A pallet stopper's 20 mm chromed rod slides 20 mm up and down and must not turn. The piece wanted here runs against a flat on the rod, 7.3 mm from the axis and 13.6 mm wide. It lies in a slot across a round 36 mm aluminium boss. The slot is 5 deep and runs from 7.5 to 14.5 mm off the rod's axis, with two M3 threads in its floor, 22 apart and 11 off the axis. Pallets arrive square, so the torque is small, about 2.5 N m. There is dust, no regular greasing, and -5 to 60 °C. The piece wears and must come off from above with a screwdriver. 1,500 are needed a year.

At the flat's edge, 2.5 N m becomes about 370 N (2.5 / 0.0068). The slot's rear wall takes that push, so the screws only hold the piece down.

I choose acetal: it slides dry on chrome and wears before the rod does. It is a plain strip, milled from stock with no tool to pay for. At 6.8 wide it has 0.1 mm of play on each side of the slot, which leaves 0.3 mm to the rod's flat. The bush, not this strip, then takes the pallet's blow.

It is 5 thick, flush with the boss. The ends follow a 37.5 mm circle, 0.75 mm outside the boss. Two 3.4 holes pass the M3 screws, and the lower edges are chamfered 0.3 to seat in the slot.

The part in build123d (millimetres):

```python
"""Key 32. The middle of its underside is the origin; the rod's axis is at y = -11, and the top is at z = 5."""

from dataclasses import dataclass
from math import radians, tan
from build123d import *

lead = 0.5  # overrun of a through hole
edge = 0.3  # broken edge
point_angle = 140
clearance = {3: 3.4, 4: 4.5, 5: 5.5, 6: 6.6, 8: 9, 10: 11}
DOWN = Vector(0, 0, -1)


@dataclass
class Drilled:
    """A hole from `at` along `way`; depth is that of the full diameter. thread: major diameter, pitch, depth."""

    at: Vector
    way: Vector
    d: float
    depth: float
    thread: tuple = None
    flat: bool = False
    reamed: bool = False

    def __post_init__(self):
        self.at = Vector(self.at)


key_y = 7.5
key_w = 7
key_h = 5
key_round = 37.5
key_play = 0.2
key_screw_pitch = 22
key_holes = [Drilled((k * key_screw_pitch / 2, 0, key_h), DOWN, clearance[3], key_h + lead) for k in (-1, 1)]


def half_section(points):
    """The sketch of a turned piece, from (diameter, height) corners."""
    with BuildSketch(Plane.XZ) as sketch:
        Polygon(*[(d / 2, z) for d, z in points], align=None)
    return sketch.sketch


def cutters(holes):
    """The room that each drilled hole takes."""
    rooms = []
    for hole in holes:
        tip = 0 if hole.flat else hole.d / 2 / tan(radians(point_angle / 2))
        mouth = [(hole.thread[0], 0), (hole.thread[0], hole.thread[2]), (hole.d, hole.thread[2])] if hole.thread else [(hole.d, 0)]
        with BuildPart() as room:
            revolve(half_section([(0, 0), *mouth, (hole.d, hole.depth), (0, hole.depth + tip)]))
        rooms.append(room.part.moved(Plane(hole.at, z_dir=hole.way).location))
    return rooms


def key_outline():
    with BuildSketch() as sketch:
        Rectangle(key_round, key_w - key_play)
        with Locations((0, -key_y - key_w / 2)):
            Circle(key_round / 2, mode=Mode.INTERSECT)
        fillet(sketch.vertices(), 0.5)
    return sketch.sketch


with BuildPart() as piece:
    extrude(key_outline(), amount=key_h)
    chamfer(piece.edges().group_by(Axis.Z)[0], edge)
    add(cutters(key_holes), mode=Mode.SUBTRACT)

result = piece.part
```
